Design the panel that closes the stern of a small unmanned sailing boat; two are needed a year. Heights are from the underside of the deck frame, which is bonded along the panel's top, and widths from the centre line. The inside of the 3 mm ABS skin stands 280.5 mm out at the top and leans in by 7 degrees going down. It turns through a 65 mm radius centred 197 out and 144 down, and ends in a keel line 225 down with a 357 mm radius. A 22 mm wide wooden frame is bonded behind the panel along sides and bottom, and a 110 mm wide shelf butts on its inside 144 to 150 down. It carries an M5 tow eye on the centre line, 10 down, and may meet a following sea up to its top edge.

The panel has to follow the skin closely, hold glue and stand a head of 225 mm of water. That averages 1.1 kPa; across a 225 mm span it bends the panel with 7 N mm per mm of width, which is about 1.2 MPa in a 6 mm sheet. Marine plywood of that thickness carries this with ease and bonds well to frame and shelf. A router cuts the outline without any tooling, which suits two a year.

I draw the edge 0.1 mm inside the skin for the adhesive. That holds at the outer face; the hull widens and deepens going forward, so the square edge stands about 0.7 mm off the skin at the inner face, and the adhesive has to fill that. The top is cut straight, to lie against the deck frame. The tow eye gets a 5.5 mm clearance hole, which leaves about 7 mm of wood above it; the bonded deck frame backs that edge. Paint covers the panel except where it is bonded, since glue must grip bare wood.

The part in build123d (millimetres):

```python
"""Transom, drawn flat: x runs across the boat and y up, with the deck frame's underside at y = 800; the inside is at z = 0, the outside at z = 6."""

import math
from build123d import *

CLEAR = {2: 2.4, 3: 3.4, 4: 4.5, 5: 5.5, 8: 8.5}  # clearance holes
GLUE_GAP = 0.1
GASKET_GAP = 2
DECK_Z, DECK_T = 820, 6
SHEER_Z = DECK_Z - DECK_T - GASKET_GAP
SKIN = 3
BOW_X = -705
STERN_X = 830
HULL_LINES = [
    (BOW_X, 80, 3, 624, 30, 528, 24),
    (-400, 183, 3, 630, 36, 520, 100),
    (-90, 254, 3.5, 633, 42, 520, 190),
    (220, 288, 4, 637, 50, 527, 260),
    (530, 297, 5, 644, 60, 545, 320),
    (STERN_X, 285, 7, 656, 68, 572, 360),
]
TOW_EYE_Z = 790
FRAME_T = 12
FRAME_Z = SHEER_Z - FRAME_T
PLY = 6


def lines_at(table, x):
    """The hull's lines at x, on the fair curves through the rows of a table."""
    weights = [math.prod((x - other[0]) / (row[0] - other[0]) for other in table if other is not row) for row in table]
    return [sum(w * row[k] for w, row in zip(weights, table)) for k in range(1, 7)]


def topside(x, z=SHEER_Z, inset=0.0, table=HULL_LINES):
    """The half breadth of the topsides at x and z, inset from the skin's outside."""
    beam, flare = lines_at(table, x)[:2]
    taper = lines_at(table, x + 0.5)[0] - lines_at(table, x - 0.5)[0]
    lean = math.radians(flare)
    return beam + (z - SHEER_Z) * math.tan(lean) - inset * math.hypot(1, taper) / math.cos(lean)


def station(x, inset=0.0, top=SHEER_Z, table=HULL_LINES):
    """The hull's section at x in (y, z): straight topsides, a round bilge, a straight floor and a round keel line."""
    _, flare, bilge_z, bilge_r, keel_z, keel_r = lines_at(table, x)
    lean = math.radians(flare)
    bilge, keel = Vector(topside(x, bilge_z, 0, table) - bilge_r / math.cos(lean), bilge_z), Vector(0, keel_z + keel_r)
    floor = math.atan2(bilge.Y - keel.Y, bilge.X) - math.acos((keel_r - bilge_r) / (bilge - keel).length)
    wall = (topside(x, top, 0, table) - topside(x, top, inset, table)) * math.cos(lean)
    on = lambda centre, radius, angle: centre + Vector(math.cos(angle), math.sin(angle)) * (radius - wall)
    side = [Vector(topside(x, top, inset, table), top), *(on(bilge, bilge_r, a) for a in (-lean, (floor - lean) / 2, floor)), on(keel, keel_r, floor)]
    a, b, c, d, e = side
    A, B, C, D, E = (Vector(-p.X, p.Y) for p in side)
    line, arc = Edge.make_line, Edge.make_three_point_arc
    return Face(Wire([line(a, b), arc(b, c, d), line(d, e), arc(e, on(keel, keel_r, -math.pi / 2), E), line(E, D), arc(D, C, B), line(B, A), line(A, a)]))


with BuildPart() as transom:
    with BuildSketch():
        add(station(STERN_X, SKIN + GLUE_GAP, FRAME_Z))
    extrude(amount=PLY)
    with Locations((0, TOW_EYE_Z, PLY)):
        Hole(CLEAR[5] / 2)

result = transom.part
```
